Each wheel hub of a child's balance bike ends in a sealed ball bearing, and this part keeps mud and water from being thrown straight at it. Four go on each bike, 80,000 a year.

Measured outward from the hub's end face:
- Hub: 29 mm across, turning. The bearing is 22 mm across, flush with the hub's end.
- Spacer: stands still on the axle. Its spigot is 12.0 mm across at the hub's end and widens by 1.2 degrees a side up to 6.5 mm out, where a 22 mm foot may begin. The part sits on this spigot and must not take any of the axle's clamping force.
- Spacer and part together are slid in sideways between hub and fork leg.
- No load but splashes and a child's fingers; the gap to the hub stays under 5 mm.

With no load to carry, this is a thin polypropylene moulding, held only by a press fit. Its bore follows the spigot's taper and is 0.1 mm tight in diameter. A 2 mm wall round the spigot runs out to 6.5 mm, which gives the fit 5.5 mm of length and ends where the spacer's foot begins, so the clamping force passes it by.

The disc is 38.5 mm across and 2 mm thick. It overlaps the hub by nearly 5 mm all round, so splashes from the side hit the disc and not the seal.

A lip reaching over the hub would seal better, but then the spacer could not slide in sideways. So the face toward the hub is flat and runs 1 mm clear of it. That is too narrow for a finger. The outer rim is rounded to 1.5 mm.

CAD program (OpenSCAD, mm):

```openscad
/* Hub disc. A dust cap, pressed on the spacer's spigot and outside the axle's clamp.
   The hub ends at z = 0; the face toward it is flat, so that the cap slides in between hub and fork leg. */

$fn = 96;

DISC_D = 38.5;
DISC_T = 2;
DISC_GAP = 1;
DISC_TIGHT = 0.1;
SPIGOT_D = 12;
SPIGOT_L = 6.5;
SPACER_DRAFT = 1.2;

// The points of a corner (x, y, radius) between its neighbours.
function rounded(before, corner, after) =
    let (
        p = [corner.x, corner.y],
        radius = corner[2],
        d1 = p - [before.x, before.y],
        d2 = [after.x, after.y] - p,
        along = d1 / norm(d1),
        turn = atan2(cross(d1, d2), d1 * d2),
        side = sign(turn),
        centre = p - along * radius * tan(abs(turn) / 2) + side * radius * [-along.y, along.x],
        start = atan2(along.y, along.x) - side * 90,
        steps = ceil($fn * abs(turn) / 360)
    )
    radius == 0 ? [p] :
    [for (i = [0 : steps]) let (a = start + turn * i / steps) centre + radius * [cos(a), sin(a)]];

// A face through corners (x, y, radius).
module outline(corners) {
    n = len(corners);
    polygon([for (i = [0 : n - 1])
        each rounded(corners[(i + n - 1) % n], corners[i], corners[(i + 1) % n])]);
}

// The radius of a spacer's tapered spigot.
function spigot(z) = SPIGOT_D / 2 + z * tan(SPACER_DRAFT);

top = DISC_GAP + DISC_T;
boss = SPIGOT_D / 2 + DISC_T;

module disc() {
    rotate_extrude()
        outline([
            [spigot(DISC_GAP) - DISC_TIGHT / 2, DISC_GAP, 0],
            [DISC_D / 2, DISC_GAP, 0],
            [DISC_D / 2 - 0.1, top, 1.5],
            [boss + 0.1, top, 1],
            [boss, SPIGOT_L, 0],
            [spigot(SPIGOT_L) - DISC_TIGHT / 2, SPIGOT_L, 0.5]
        ]);
}

disc();
```
